Torches and other tools bolt to this flange at the end of a robot's wrist. Its outer face must have the holes and pilot bore of ISO 9409-1-50-4-M6: four M6 on a 50 circle, a 31.5 mm pilot bore and a 6 mm dowel hole on the same circle. Inward it meets a reducer's output ring with a 38 mm recess 2.5 deep, a 29 mm bore, and four M5 threads on a 52 circle, turned 22.5° from the dowel. An 18 mm torch cable runs through the middle in a liner of 26 mm bore, whose foot, 32 across and 9 long, must be held between flange and ring. The peak torque is 38 N m. Tools are changed often, near spatter, and a zero line must be readable on the rim. 300 a year.

Tool screws go in and out often, so the M6 threads should be in steel. I turn the flange from C45, 68 across and 15 thick, and nickel-plate it against rust with the fits masked.

Two screw circles of nearly equal size have to share the ring. With the M5 screws at 22.5°, between dowel and M6 threads, about 2 mm of metal is left round each counterbore. The counterbores end 8 mm above the reducer, so the heads lie 2 mm under the tool face. At peak each M5 passes 38 / 0.026 / 4 = 365 N by friction.

A 38 mm spigot, 2 long, centres the flange. From that side a 32 mm bore runs up to a shoulder at height 7. The liner's foot fills it exactly, and the reducer's ring keeps it in. The ring's recess is 0.5 mm deeper than the spigot is long, so the ring doesn't clamp the foot; retaining compound in the bore holds it still. Beyond the shoulder the bore is 26, like the liner's. A 2 mm notch in the rim marks zero.

The model, in CadQuery:

```python
"""Tool flange."""

import cadquery as cq

EDGE_BREAK = 0.3  # cut edges that a hand meets are broken by the chamfer mill, or tumbled
CLEAR = {3: 3.4, 4: 4.5, 5: 5.5, 6: 6.6, 8: 9, 10: 11, 14: 15.5, 16: 18}
NOTCH = 2  # width and depth of the index that a zero scale is read against

LINER_BORE = 26

FLANGE_T, FLANGE_PILOT, TOOL_PILOT = 15, 38, 31.5
LINER_FOOT = 32
LINER_SEAT = 7

bore, foot, pilot, tool = LINER_BORE / 2, LINER_FOOT / 2, FLANGE_PILOT / 2 - 0.01, TOOL_PILOT / 2
FLANGE = [
    (bore, LINER_SEAT + EDGE_BREAK),
    (bore + EDGE_BREAK, LINER_SEAT),
    (foot, LINER_SEAT),
    (foot, -2 + 0.4),
    (foot + 0.4, -2),
    (pilot - 0.4, -2),
    (pilot, -2 + 0.4),
    (pilot, 0),
    (34 - 0.5, 0),
    (34, 0.5),
    (34, FLANGE_T - 0.5),
    (34 - 0.5, FLANGE_T),
    (tool + 0.5, FLANGE_T),
    (tool, FLANGE_T - 0.5),
    (tool, FLANGE_T - 5),
    (bore + 0.5, FLANGE_T - 5),
    (bore, FLANGE_T - 5 - 0.5),
]

flange = cq.Workplane("XZ").polyline(FLANGE).close().revolve(360, (0, 0, 0), (0, 1, 0))

flange = (
    flange.faces(">Z")
    .workplane(origin=(0, 0, FLANGE_T))
    # reducer screws
    .polarArray(52 / 2, 22.5, 360, 4)
    .cboreHole(CLEAR[5], 9.5, FLANGE_T - 8)
    # tool screws
    .polarArray(50 / 2, 45, 360, 4)
    .hole(6)
    # dowel hole
    .pushPoints([(25, 0)])
    .hole(6)
    # index
    .pushPoints([((31 + 35) / 2, 0)])
    .slot2D(35 - 31 + NOTCH, NOTCH)
    .cutBlind(-NOTCH)
)

result = flange
```
